When an air circuit breaker opens, two sprung levers per contact cell must part last, take the arc and let it climb toward steel splitters above, so that the main contacts stay clean; a fault can put 82 kA through each for some milliseconds. Measured from its 10 mm pivot pin, each lever holds a brazed tip 12 high and 7.5 wide, centred 57 mm up on a face 10.5 mm behind, and is pushed from the front, 33 mm up and 2 mm ahead, by a spring of 7.6 mm diameter that gives 49 N with the contacts closed and loses 4.9 N for each millimetre it lengthens. A braid with a 12×7.4 mm end joins it from below, 40 mm down and 0.5 mm behind; a rib 37 mm down and 11 mm ahead stops it after 7.6°, its neighbours follow at 8.1 mm pitch, and the space above is free to 90 mm. Plan on 16,000 a year.

To part last, the tip has to follow the fixed contact further than the mains do. At 57 mm from the pin a swing of 7.6° gives 57 × tan 7.6° = 7.6 mm of travel. The heel's front edge is set back to allow just that swing before it meets the rib. The price is force: 49 × 33 / 57 = 28 N at the tip when closed, and less as it parts. By then the spring is 33 × tan 7.6° = 4.4 mm longer and gives 49 − 4.4 × 4.9 = 27 N, which leaves 27 × 33 / 57 = 16 N at the tip.

Above the tip the copper runs on for 10 mm as a horn, up to 73 mm over the pin. Its rear edge is rounded by 8 mm and leans away from the fixed contact, so the arc can leave the tip and run upward. Without it the arc would stay on the tip and wear it.

The finger is blanked from 7.94 mm copper strip, which fits the 8.1 mm pitch, and silvered. The pin hole is drilled to 10.1 mm, and 11.4 mm of copper remains beside it. The heel is 13 mm wide for the braid, and a 2 mm notch holds the spring.

The part in CadQuery (millimetres):

```python
"""Arcing finger. The arc roots on its horn, which draws it along under the splitters as the contact opens.
The places below are the breaker's, y to the rear and z up; the finished part has its origin on the pin's axis."""

import math

import cadquery as cq


def turned(point, pivot, angle):
    a = math.radians(angle)
    dx, dy = point[0] - pivot[0], point[1] - pivot[1]
    return (
        pivot[0] + dx * math.cos(a) - dy * math.sin(a),
        pivot[1] + dx * math.sin(a) + dy * math.cos(a),
    )


CAM_T = 7.94
UPPER_Z = 225
CONTACT_Y = 103
MOVING_TIP_T = 3.5
ARCING_Z = 249
FINGER_PIN = (89, 192)
FINGER_EYE = 10.1
NOTCH_Y = 87
HEEL_Z = 152
HEEL_STOP = (78, 155)
ARCING_WIPE = 7.6


# A third number rounds that corner.
head = [(CONTACT_Y - MOVING_TIP_T, ARCING_Z + 8, 8), (97, ARCING_Z + 16, 4), (NOTCH_Y - 2, ARCING_Z + 16, 4)]

back, stop, eye = CONTACT_Y - MOVING_TIP_T, turned(HEEL_STOP, FINGER_PIN, ARCING_WIPE)[0], FINGER_PIN[1]
notch = [(NOTCH_Y - 2, UPPER_Z + 6, 1), (NOTCH_Y, UPPER_Z + 4.4, 1), (NOTCH_Y, UPPER_Z - 4.4, 1), (NOTCH_Y - 2, UPPER_Z - 6, 1)]
corners = [(stop, HEEL_Z, 0), (96, HEEL_Z, 0), (back, 172, 10), *head, *notch, (NOTCH_Y - 2, eye + 18, 10), (78, eye + 6, 8), (78, eye - 6, 8), (stop, eye - 20, 8)]
corners = [(y - FINGER_PIN[0], z - FINGER_PIN[1], r) for y, z, r in corners]

finger = cq.Workplane("YZ").polyline([(y, z) for y, z, r in corners]).close().extrude(CAM_T)
for y, z, r in corners:
    if r:
        finger = finger.edges(cq.selectors.NearestToPointSelector((CAM_T / 2, y, z))).fillet(r)

result = finger.cut(cq.Workplane("YZ").circle(FINGER_EYE / 2).extrude(CAM_T))
```
